An 11 kg battery slides into a robot from behind, and this part, which stays in place when the battery is changed, keeps it from lifting. From the chassis floor's top face and the battery's middle, with x across, the battery is 330 mm wide and its top is at z 126; a rubber pad 120 mm long, 30 mm wide and 4 mm thick lies between it and this part, the floor has M5 threads at x ±182, a shelf closes the space at z 148, a drain pipe 25 mm across runs from front to back at x −184 and z 113, and the side walls stand at x ±226. It should bear the battery's own weight, 108 N, upward if the robot is tipped over, and 1,500 are wanted each year.

The battery has to pass underneath, so the part is a bridge with feet turned outward to the floor's threads. It is one strip of 2 mm S235, 36 mm wide to take the 30 mm pad, with four right-angled bends and a powder coat.

The uprights stand 335 mm apart inside, which leaves 2.5 mm on each side of the battery. Their outer faces are at x ±169.5, 2 mm clear of the drain pipe, whose near side is at x −171.5. The pipe covers the screw on its side, so the strap is screwed down first. The top's underside is at z 129.6, only 3.6 mm above the battery, so the 4 mm pad is squeezed by 0.4 mm as drawn. A folded height strays by about 0.5 mm, and the battery and the pad stray too, so some straps may stand just clear; a thin shim above the pad then closes the gap. The thin top bows a little and lets the battery slide. Its upper face is at z 131.6, well under the shelf.

With 108 N upward, the top bends at about 160 MPa if the uprights' stiffness is counted; this is an estimate, still to be tested. Each foot has one 5.5 mm hole at x ±182.

CAD program (FreeCAD, mm):

```python
"""Battery strap. It stays in place: the battery slides under its pad.

Here z counts from the ground, so the chassis floor's top face lies at z 122.
The strap's middle lies at y 0, which is 10 mm behind the battery's middle.
"""

import FreeCAD as App
import Part
from FreeCAD import Vector
from math import sqrt

SIDES = (1, -1)  # left, right
CLEAR = {3: 3.4, 4: 4.5, 5: 5.5, 6: 6.6}  # clearance holes of metric screws


def outline(corners, y):
    """A closed wire across Y through (x, z) or (x, z, corner radius), with square corners."""
    points, turns = [Vector(c[0], y, c[1]) for c in corners], []
    for k, (p, c) in enumerate(zip(points, corners)):
        if len(c) < 3:
            turns.append((p, None, p))
            continue
        a = (points[k - 1] - p).normalize()
        b = (points[(k + 1) % len(points)] - p).normalize()
        r = c[2]
        turns.append((p + a * r, p + (a + b) * (r - r / sqrt(2)), p + b * r))
    edges = []
    for (start, middle, end), (following, _, _) in zip(turns, turns[1:] + turns[:1]):
        if middle is not None:
            edges.append(Part.Arc(start, middle, end).toShape())
        edges.append(Part.LineSegment(end, following).toShape())
    return Part.Wire(edges)


BASE_Z, BASE_T = 118, 4
BASE_TOP = BASE_Z + BASE_T
SHEET = 2
PAD = 4  # rubber pads under and over the battery
BATTERY_SIZE = (330, 152, 120)
BATTERY_Z = BASE_TOP + SHEET + PAD
BATTERY_TOP = BATTERY_Z + BATTERY_SIZE[2]
STRAP_SCREWS = [s * (BATTERY_SIZE[0] / 2 + 17) for s in SIDES]
PAD_SQUEEZE = 0.4

# centre line of the sheet
x, low, high = BATTERY_SIZE[0] / 2 + 1.5 * SHEET + 0.5, BASE_TOP + SHEET / 2, BATTERY_TOP + PAD - PAD_SQUEEZE + SHEET / 2
half = SHEET / 2
inner, outer = SHEET, 2 * SHEET  # bend radii

section = outline([
    (x + 24, low - half),
    (x - half, low - half, outer),
    (x - half, high - half, inner),
    (-x + half, high - half, inner),
    (-x + half, low - half, outer),
    (-x - 24, low - half),
    (-x - 24, low + half),
    (-x - half, low + half, inner),
    (-x - half, high + half, outer),
    (x + half, high + half, outer),
    (x + half, low + half, inner),
    (x + 24, low + half),
], -18)
part = Part.Face(section).extrude(Vector(0, 36, 0))

for at in STRAP_SCREWS:
    part = part.cut(Part.makeCylinder(CLEAR[5] / 2, 9, Vector(at, 0, BASE_TOP - 4.5)))

result = part
Part.show(result)
```
